Background: the lower plate of a 245 kN four-column embossing press. Origin at the middle of its top face, in mm.

- Columns at (±235, ±150): spigots 40 in diameter and 14 long from above, each drawn down by an M20 screw from below.
- Two anvils, 118 × 300, centred at x ±90, bring in the whole force; M8 screws at (±90, ±110).
- Guide rails at x ±176: M6 at y ±60 and ±180. Air cylinder: M6 at (±18, −70).
- Stand below: M10 from underneath at (±150, −70) and (±150, 90).
- Sheet guards on all four edges, M6, 25 below the top: at y ±120 on the x ends, at x ±240 on the y sides.
- It must be possible to sling it.
- Room 620 × 450 × 90; our mill takes 800 × 500.
- 30 a year.

The bed is a beam between the columns, and sag matters more than strength, because the dies must close evenly. S355 plate, 570 × 400 × 79 mm, is flame-cut, then milled, and fits the mill.

Each anvil pushes with 122.5 kN, 145 mm inside the columns: 17.8 kN·m. The section modulus is 400 × 79² / 6 = 416,000 mm³, so the stress is 43 N/mm². At the edges of the sling holes it peaks at up to three times that, about 130 N/mm², still well under the 325 N/mm² at which S355 of this thickness yields. The middle sags about 0.12 mm, but only 0.02 mm of that lies between the anvils' centres, where it would tilt the tools.

The column seats are 15 deep for 14 mm spigots, so the columns stand on the bed's face and not on their ends. Below each, a 22 mm hole passes the M20 screw.

Rails and anvils share the one milled top face. Four 9 mm through holes serve for slinging and clamping.

CAD program (CadQuery, mm):

```python
"""Press bed."""

import math
import cadquery as cq


def corners(a, b, centre=(0, 0)):
    return [(centre[0] + i * a / 2, centre[1] + j * b / 2) for i, j in ((-1, -1), (1, -1), (1, 1), (-1, 1))]


PITCH = {3: 0.5, 4: 0.7, 5: 0.8, 6: 1.0, 8: 1.25, 10: 1.5, 12: 1.75, 16: 2.0, 20: 2.5}
CLEAR = {3: 3.4, 4: 4.5, 5: 5.5, 6: 6.6, 8: 9, 10: 11, 12: 13.5, 16: 17.5, 20: 22}
LEAD_IN = 0.5
PRESS_X = -810
PRESS_Y = 330
BED = (570, 400, 79)
RUNNER_SPAN = 300
BED_SCREWS = (260, 420)
RUNNER_X = (PRESS_X - RUNNER_SPAN / 2, PRESS_X + RUNNER_SPAN / 2)
TRANSFER_Y = 955
RAIL_PITCH = 60
COLUMNS = corners(470, 300)
SPIGOT = (40, 14)
DAYLIGHT = 400
CLAMP_HOLES = corners(120, 350)
SHUTTLE = TRANSFER_Y - PRESS_Y
RAIL_X = 176
RAIL_Y = (-200, 800)
ANVIL_X = 90
ANVIL_SCREWS = 220
RODLESS_Y = (-80, SHUTTLE + 80)
GUARD_Z = (-25, DAYLIGHT + 25)
GUARD_HOLES, FACE_HOLES = ([(d * half, z) for d in (-1, 1) for z in GUARD_Z] for half in (120, 240))


def tapped(body, size, face, depth, at):
    """A blind thread from a face; the tap drill goes three pitches further."""
    drill = round(size - PITCH[size] + 0.01, 1)
    drill_depth = depth + math.copysign(3 * PITCH[size], depth)
    holes = face.pushPoints(at)
    return body.cut(holes.circle(size / 2).extrude(depth)).cut(holes.circle(drill / 2).extrude(drill_depth))


def rail_screws(length, every):
    """Every so many of a rail's holes, and the last."""
    last = (length - 40) // RAIL_PITCH
    return [length / 2 + (k - last / 2) * RAIL_PITCH for k in (*range(0, last, every), last)]


def shuttle_holes():
    """Where the rails and the rodless cylinder are screwed down."""
    rails = [(d * RAIL_X, RAIL_Y[0] + y) for d in (-1, 1) for y in rail_screws(RAIL_Y[1] - RAIL_Y[0], 2)]
    return rails + [(d * 18, y) for y in (RODLESS_Y[0] + 10, RODLESS_Y[1] - 10) for d in (-1, 1)]


def press_slab():
    """The bed's plate, its seats for the columns on z = 0."""
    body = (
        cq.Workplane("XY", origin=(0, 0, -BED[2]))
        .box(*BED, centered=(True, True, False))
        .edges("|Z")
        .fillet(25)
        .faces(">Z")
        .workplane(origin=(0, 0, 0))
        .pushPoints(COLUMNS)
        .cboreHole(CLEAR[20], SPIGOT[0], SPIGOT[1] + 1)
        .faces(">Z")
        .edges(cq.selectors.RadiusNthSelector(0))
        .chamfer(LEAD_IN)
        .faces(">Z")
        .workplane(origin=(0, 0, 0))
        .pushPoints(CLAMP_HOLES)
        .hole(CLEAR[8])  # for slinging and clamping it
    )
    for side in (-1, 1):
        end = cq.Workplane("YZ", origin=(side * BED[0] / 2, 0, 0))
        body = tapped(body, 6, end, side * -12, [(y, z) for y, z in GUARD_HOLES if z < 0])
        front = cq.Workplane("XZ", origin=(0, side * BED[1] / 2, 0))
        body = tapped(body, 6, front, side * 12, [(x, z) for x, z in FACE_HOLES if z < 0])
    return body


top = cq.Workplane("XY")
bottom = cq.Workplane("XY", origin=(0, 0, -BED[2]))

bed = press_slab()
bed = tapped(bed, 6, top, -15, [p for p in shuttle_holes() if p[1] < BED[1] / 2])
bed = tapped(bed, 8, top, -16, corners(2 * ANVIL_X, ANVIL_SCREWS))
bed = tapped(bed, 10, bottom, 24, [(x - PRESS_X, y - PRESS_Y) for x in RUNNER_X for y in BED_SCREWS])

result = bed
```
